This is the visible front of a slide-in mains supply. It closes the case, holds the power inlet and fastens the module to its chassis.

- Positions in mm from the centre of the front face at the bay floor: x across, y back, z up.
- Chassis: M3 threads at x ±81.5, z 19. Front space is 180 x 40; the bay behind is 155 wide and 39 high.
- Two sprung captive screws go on those threads. Each clinches into a 5.6 hole.
- Inlet with switch: snaps into a 46.5 x 21.5 opening centred at x 0, z 19; its bezel is 49 x 24. The fingers suit a panel of about 1.2.
- Case floor: underside at z 1.1, M3 threads at x -60, 0 and 60, y 7.
- Case roof: top at z 37.09, M3 thread at x 0, y 7. Floor and roof start at y 1.6.
- The module slides on two runners under the case floor, 1.1 high. Nothing else may drag on the bay floor.
- The case is bare galvanised steel, earthed from the inlet. This plate must be earthed through it.
- Loads: 80 N forward at each captive screw; 60 N in and 50 N out at the inlet.
- 4,000 a year, in dry equipment rooms.

One punched and bent sheet of electrogalvanised steel does this: a 175 x 38 plate with a flange over the roof and another under the floor. At 4,000 a year a turret press and brake avoid a special die. Powder coat gives the visible finish.

The sheet is 0.91, or 1.07 coated, so the inlet's fingers have about 0.13 play. The whole lower flange and the upper one's inner face are masked from the coat. Coated flanges would give the plate no sure bond to the earthed case, so a mains fault could make it live, and they would leave 35.83 between them for a case 35.99 high. The lower flange clears the bay floor by 0.19 bare, but would clear it only by 0.03 with both its faces coated. The sheet is electrogalvanised, since plain steel would rust where it is masked and spoil the bond. So zinc meets the case, the flanges are 35.99 apart and the 0.19 stays.

Both flanges reach back to y 12, past the screws at y 7. Their four holes are countersunk at 120 degrees for flush 5.4 heads. That cone is 0.64 deep; a 90 degree one would need 1.1 and break through.

Reliefs 1.5 deep at the flange ends reach just past the bends, so the side ears stay flat. An 80 N pull acts 4.7 outside the top flange's end: 376 Nmm on a 34.8 x 0.91 section, a mean 78 MPa. The local peak needs a test.

The model, in CadQuery:

```python
"""Faceplate."""

import cadquery as cq

T = 0.91  # bare electrogalvanised sheet
FACE_W, FACE_H, CORNER_R = 175, 38, 2
MID_Z = FACE_H / 2
FACE_BEND = 0.5
# The whole lower flange and the upper one's inner face are masked from the powder coat
TOP_FLANGE_W, LOW_FLANGE_W, FLANGE_L = 153.6, 152, 12
NOTCH_W = 1.6
NOTCH_DEPTH = 1.5  # the reliefs reach past the bends
KNOB_XS = (-81.5, 81.5)
ROOF_SCREW = (0, 7)
FLOOR_SCREWS = [(x, 7) for x in (-60, 0, 60)]
RUNNER_H = 1.1  # the module slides on two runners under the case floor
LAP_Z = RUNNER_H - T  # the bare lower flange stays this far off the bay's floor
M3_CLEAR = 3.2
FLUSH_HEAD = 5.4
CONE = 120
ENTRY_CUT = (46.5, 21.5)
FERRULE_HOLE = 5.6


def flange(z, inward, width):
    """Bent flange with its outer face at z; inward is 1 for up, -1 for down."""
    outer = FACE_BEND + T
    root = z + inward * NOTCH_DEPTH
    return (
        cq.Workplane("YZ")
        .moveTo(0, root)
        .lineTo(0, z + inward * outer)
        .tangentArcPoint((outer, z), relative=False)
        .lineTo(FLANGE_L, z)
        .lineTo(FLANGE_L, z + inward * T)
        .lineTo(outer, z + inward * T)
        .tangentArcPoint((T, z + inward * outer), relative=False)
        .lineTo(T, root)
        .close()
        .extrude(width / 2, both=True)
    )


plate = (
    cq.Workplane("XZ", origin=(0, 0, MID_Z))
    .rect(FACE_W, FACE_H)
    .extrude(-T)
    .edges("|Y")
    .fillet(CORNER_R)
)
openings = (
    cq.Workplane("XZ", origin=(0, 0, MID_Z))
    .rect(*ENTRY_CUT)
    .pushPoints([(x, 0) for x in KNOB_XS])
    .circle(FERRULE_HOLE / 2)
    .extrude(-T)
)
plate = plate.cut(openings)

for z, inward, width in ((LAP_Z, 1, LOW_FLANGE_W), (FACE_H, -1, TOP_FLANGE_W)):
    notch = (
        cq.Workplane("XZ", origin=(0, 0, z))
        .rect(width + 2 * NOTCH_W, 2 * NOTCH_DEPTH)
        .extrude(-T)
    )
    plate = plate.cut(notch).union(flange(z, inward, width))

roof = cq.Workplane("XY", origin=(0, 0, FACE_H))
floor = cq.Workplane(cq.Plane(origin=(0, 0, LAP_Z), xDir=(1, 0, 0), normal=(0, 0, -1)))

plate = (
    plate.copyWorkplane(roof)
    .pushPoints([ROOF_SCREW])
    .cskHole(M3_CLEAR, FLUSH_HEAD, CONE, depth=T)
)
plate = (
    plate.copyWorkplane(floor)
    .pushPoints([(x, -y) for x, y in FLOOR_SCREWS])  # seen from below
    .cskHole(M3_CLEAR, FLUSH_HEAD, CONE, depth=T)
)

result = plate
```
